On a machine that cuts glass-fibre duct liner, a spinning 6 mm cutter works through the middle of a presser that slides over the sheet in any direction. The presser hangs in a 50 mm bore, where an M5 set screw bears 5 above the seat. That seat runs 43 above the table's mat for liner of 25 mm, and 55 above it for 38 and 51 mm. The liner should be squeezed to between half and two-thirds around the cutter. The collet nut, 20 across its corners, turns inside and reaches as far as 22 below the seat. The cutter's shank is 6.35 thick and reaches as far as 26 below the seat. The pressing force is 100 N. The dust is abrasive, and 40 are needed a year.

The sheet must slide under from every side without catching, so the face is part of a sphere, turned and polished. The foot is 30 high, which puts its tip 13 above the mat on thin liner and 25 on thick. The dome is 26 high. At the higher setting its rim then lies 51 above the mat, so even the thickest sheet meets the curve and not the upright edge.

With a diameter of 80 the dome's radius comes to 43.8. Inside, a 34 mm room, 24 deep, clears the nut by 7 around and 2 below. The wall is thinnest at the room's lower corner, about 2.3. The cutter's hole is 7.5, which leaves 0.75 all round the cutter, and 0.57 round its shank, which enters the top 2 of the hole at the higher setting. The hole's mouth lies in the face that the sheet is pressed against, where a sharp edge would catch fibres. So it is rounded to a radius of 1 before the foot is polished, which lifts the foot's lowest point by only 0.1.

A pilot 8 long fits the bore with 0.06 of play and gives the set screw its seat. Aluminium keeps the moving head light. But glass is harder than bare aluminium, so the dust would score the polished dome until it drags on the sheet. The foot is therefore hard anodised, 0.03 thick, which wears far more slowly, and lightly polished again, with the pilot masked so that it keeps its play. Half of the coat grows outward, which takes 0.015 from the gaps in the cutter's hole and leaves 0.56 round the shank.

The part in build123d (millimetres):

```python
"""Foot. A hollow, polished part of a sphere; it squeezes the liner firm round the cutter.

Hard anodised 0.03 thick against glass dust, with the pilot masked.
"""

from build123d import *

UP = (0, 0, 1)
LEAD_IN = 0.5
SLIP = 0.02
HOLDER_BORE = 50
FOOT_PILOT_L = 8
FOOT_PILOT = HOLDER_BORE - 3 * SLIP
FOOT_D = 80
FOOT_H = 30
DOME_H = 26
FOOT_ROOM, FOOT_HOLE = (34, 24), 7.5
MOUTH_R = 1  # rounds the hole's mouth, so that it catches no fibres
DOME_R = ((FOOT_D / 2) ** 2 + DOME_H ** 2) / (2 * DOME_H)
HANGING = (Align.CENTER, Align.CENTER, Align.MAX)


def facing(way, *points):
    """Places at the points, with their z axis out of the face."""
    return [Location(Plane(point, z_dir=way)) for point in points]


def bore(places, d, depth):
    with Locations(*places):
        Cylinder(d / 2, depth, align=HANGING, mode=Mode.SUBTRACT)


def turned(profile, mode=Mode.ADD):
    """Revolves (diameter, z) corners about Z; a third number chamfers that corner."""
    with BuildSketch(Plane.XZ) as sketch:
        with BuildLine():
            Polyline([(p[0] / 2, p[1]) for p in profile], close=True)
        make_face()
        for d, z, size in (p for p in profile if len(p) == 3):
            chamfer(sketch.vertices().sort_by_distance((d / 2, z, 0))[0], size)
    revolve(sketch.sketch, Axis.Z, mode=mode)


def foot_pilot():
    turned([(0, 0), (FOOT_PILOT, 0), (FOOT_PILOT, FOOT_PILOT_L, LEAD_IN), (0, FOOT_PILOT_L)])


r, (room, depth) = FOOT_D / 2, FOOT_ROOM
with BuildPart() as p:
    with BuildSketch(Plane.XZ):
        with BuildLine():
            RadiusArc((0, -FOOT_H), (r, DOME_H - FOOT_H), -DOME_R)
            Polyline((r, DOME_H - FOOT_H), (r, -LEAD_IN), (r - LEAD_IN, 0), (0, 0), (0, -FOOT_H))
        make_face()
    revolve(axis=Axis.Z)
    foot_pilot()
    bore(facing(UP, (0, 0, FOOT_PILOT_L)), room, depth + FOOT_PILOT_L)
    bore(facing(UP, (0, 0, 0)), FOOT_HOLE, FOOT_H)
    fillet(p.edges().group_by(Axis.Z)[0], MOUTH_R)

result = p.part
```
